When a bench's drawers are locked, a small catch holds each one by its tail. Datum: the catch's pivot in the locked position, x forward, y up.

- Turns on a bush 8 mm in diameter, in a gap 2.5 mm wide.
- The tail is 1 mm sheet, from y = 1 to 2, with its rear edge at x = 10. It has a slot 10 mm wide from x = 16 to 33. The drawer's rear wall is at x = 35.
- Holds the drawer against a 300 N pull.
- To unlock, the pivot rises 10 mm, and the catch must then clear the tail.
- A drawer pushed shut after locking must lift the catch and pass, and the catch must drop back by its weight.
- A fixed wall at x = -11 can limit its swing.
- Dry rooms.
- 3,000 a year.

A flat 2 mm plate of DC01 fits the gap with 0.5 mm of play. It is laser-cut, tumbled and zinc-plated, with an 8.5 mm hole for the bush.

The tooth reaches y = -4, 5 mm below the tail, and clears it by 4 mm when lifted. Its holding face is at x = 18.5, 2.5 mm in front of the slot's edge. The pull acts above the pivot and so turns the tooth further in. The neck is 10 mm high and lies 8 mm above the line of pull: 300 N gives 72 MPa in bending and 15 in tension.

In front, a 42 degree ramp rises to 5.7 mm above the tail, so a closing drawer meets a slope even if the nose droops a little. The tooth clears the tail after about 18 degrees. The heel rests on the wall and keeps the nose up; the upper corner meets the wall at 25 degrees, from where the hook falls back.

The part in CadQuery (millimetres):

```python
"""Hook."""

from math import cos, radians, tan
import cadquery as cq

BOX_D = 585
THIN = 1
PLATE = 2
DRAWER_L = 522
TAIL = 25
CATCH_RIM = 6
DRAWER_BACK = BOX_D - THIN - DRAWER_L
CATCH_Y = DRAWER_BACK - TAIL + CATCH_RIM
GUIDE_DEEP = 15
PLAY = 0.25
HOOK_AT, HOOK_SINK = 11, 2  # the pivot: from the guide's face, and under the tail's top, so that a pull draws the hook in
HOOK_R, HOOK_H, HOOK_TIP, HOOK_LAP, HOOK_PLAY, HOOK_RAMP, HOOK_SWING = 7.5, 10, 1, 6, 2.5, 42, 25  # the last two in degrees
BUSH_D = 8
GUIDE_Y = THIN + GUIDE_DEEP
HOOK_Y = GUIDE_Y + HOOK_AT

throat, tip, neck = CATCH_Y + HOOK_PLAY - HOOK_Y, HOOK_SINK - HOOK_LAP, HOOK_SINK + HOOK_PLAY
nose, top = DRAWER_BACK - HOOK_PLAY - HOOK_Y, neck + HOOK_H
ramp = tip + (nose - throat - HOOK_TIP) * tan(radians(HOOK_RAMP))
back = top * tan(radians(HOOK_SWING)) - HOOK_AT / cos(radians(HOOK_SWING))

# pivot at the origin, x forward; the heel rests on the guide, and the upper corner meets it at the end of the swing
hook = (
    cq.Workplane("XY")
    .polyline([(-HOOK_AT, -HOOK_R), (HOOK_R, -HOOK_R), (HOOK_R, neck), (throat, neck), (throat, tip), (throat + HOOK_TIP, tip),
               (nose, ramp), (nose, top), (back, top), (-HOOK_AT, -HOOK_R / 2)])
    .close()
    .moveTo(0, 0)
    .circle(BUSH_D / 2 + PLAY)
    .extrude(PLATE / 2, both=True)
)
hook = hook.edges("|Z").edges("<Y").edges(">X").fillet(HOOK_R)
hook = (
    hook.edges("|Z")
    .edges(cq.selectors.BoxSelector((0, neck - PLAY, -PLATE), (nose, neck + PLAY, PLATE)))
    .fillet(PLATE / 2)
)

result = hook
```
